In a softener's brine injector, a flat seal lies on the floor of a round cup under a nozzle disc. It must also form the channel that leads brine to the jet.

Datum: the cup's axis, on its floor.
- Cup bore 29 mm.
- Floor openings: jet throat, 1.9 mm, at (8.6, 0); feed at (−8.6, 0); brine at (0, −9). The brine hole has an 8 mm rubber flow plug, flush with the floor, which must not lift out.
- A 4.7 mm peg on the disc passes down into the feed opening.
- The disc's sealing ridges, 1 mm wide, stop 1.6 mm above the floor; its flat face stays at 2.5 mm. They run 3.9 to 4.9 mm from the feed's centre, and the same from the line between brine and jet.
- Water and brine at up to 8.6 bar, 4 to 40 °C; the owner lifts it out to clean it.
- 60,000 a year.

The outline is flat, so it is cut from EPDM sheet on a steel-rule die; EPDM stands both water and brine.

Sheet of 2 mm is pressed to 1.6 mm under the ridges, a squeeze of 20%. Elsewhere the disc's face stays 0.5 mm clear, so the rubber has somewhere to go.

The disc is 28.8 mm across and drops into the 29 mm cup by hand. A slot 4 mm wide runs from the brine hole to the jet, and is itself the channel. Its edge lies 1.9 mm inside the ridge, so the ridge bears on whole rubber. The slot is also half as wide as the flow plug, so its edges hold the plug down. A 5 mm hole lets the peg through at the feed, with its own ring of rubber under the second ridge.

The part in CadQuery (millimetres):

```python
"""Venturi gasket."""

import math
import cadquery as cq

PITCH, OUTLET_ANGLE = 45, 157.5
JET_R = 45
JET_CELLS = (1.85, 1.15)
CUP_BORE = 29
BRINE_Y = -9
GASKET_T = 2


def polar(radius, angle):
    return radius * math.cos(math.radians(angle)), radius * math.sin(math.radians(angle))


JETS = [polar(JET_R, OUTLET_ANGLE + PITCH * cell) for cell in JET_CELLS]
JET_X = (JETS[1][1] - JETS[0][1]) / 2
FEED, JET = (-JET_X, 0), (JET_X, 0)
GASKET_SLOT = [JET, (0, BRINE_Y)]  # leads the brine to the jet
GASKET_D = CUP_BORE - 0.2
GASKET_HOLE = 5
GASKET_SLOT_W = 4

(x0, y0), (x1, y1) = GASKET_SLOT
slot_length = math.hypot(x1 - x0, y1 - y0) + GASKET_SLOT_W
slot_angle = math.degrees(math.atan2(y1 - y0, x1 - x0))

gasket = (
    cq.Workplane("XY")
    .circle(GASKET_D / 2)
    .moveTo((x0 + x1) / 2, (y0 + y1) / 2)
    .slot2D(slot_length, GASKET_SLOT_W, slot_angle)
    .moveTo(*FEED)
    .circle(GASKET_HOLE / 2)
    .extrude(GASKET_T)
)

result = gasket
```
